The last tap of a stabiliser's transformer feeds two thyristor modules, one on the input side and one on the output side. This part joins their tap terminals.
- The terminals are flat faces 13 wide and 14 high, one above the other at 27 mm pitch, each with an M5 thread in its middle.
- The tap's cable lug is screwed onto one end. On the other stands a pillar of a surge protection board. Both have washers 11 across.
- The board's other two pillars stand on bus bars 2 mm thick, on terminals of the same height. All three must be level.
- Those bus bars have another potential. They begin 14 to one side of the terminals' centre line. The next tap terminals begin 33.5 above and below the middle.
- Current: up to 32 A, continuously, in warm indoor air inside the case.
- 3,000 a year, one in each unit.

Level pillars fix the thickness: the bridge must be 2 mm, like the bus bars beside it. It is laser-cut from ETP copper, since 3,000 small flat pieces a year need no die. It is then tumbled to take off the burr, and tinned so that the contact faces don't oxidise.

The width of 12 mm carries the 11 mm washers. It also leaves 8 mm of air to the bus bars, which begin 14 from the centre line. Beside a hole, (12 - 5.5) x 2 = 13 mm² of copper remain, so 32 A makes 2.5 A/mm², and the bridge adds hardly any heat.

Its length is 41 mm: the pitch of 27, and 7 beyond each hole. The ends are then flush with the 14 mm terminal faces, use their full height for contact, and stay 13 clear of the next taps. The holes are 5.5, so the M5 screws still enter when the modules sit slightly out of pitch.

The part in OpenSCAD (millimetres):

```openscad
// Tap bridge. The last tap serves an input and an output switch.

$fn = 96;

CLEAR_M5 = 5.5;
CORNER_R = 3;
MODULE_PITCH = 27;
POLE_PITCH = 20;
BUS_W = 32;
BUS_T = 2;
BUS_END = 7;
EPS = 0.01;

module rounded_rectangle(size, r) {
    offset(r = r)
        square([size[0] - 2 * r, size[1] - 2 * r], center = true);
}

module bridge() {
    difference() {
        linear_extrude(height = BUS_T)
            rounded_rectangle([BUS_W - POLE_PITCH, MODULE_PITCH + 2 * BUS_END], CORNER_R);
        for (y = [-MODULE_PITCH / 2, MODULE_PITCH / 2])
            translate([0, y, -EPS])
                cylinder(h = BUS_T + 2 * EPS, d = CLEAR_M5);
    }
}

bridge();
```
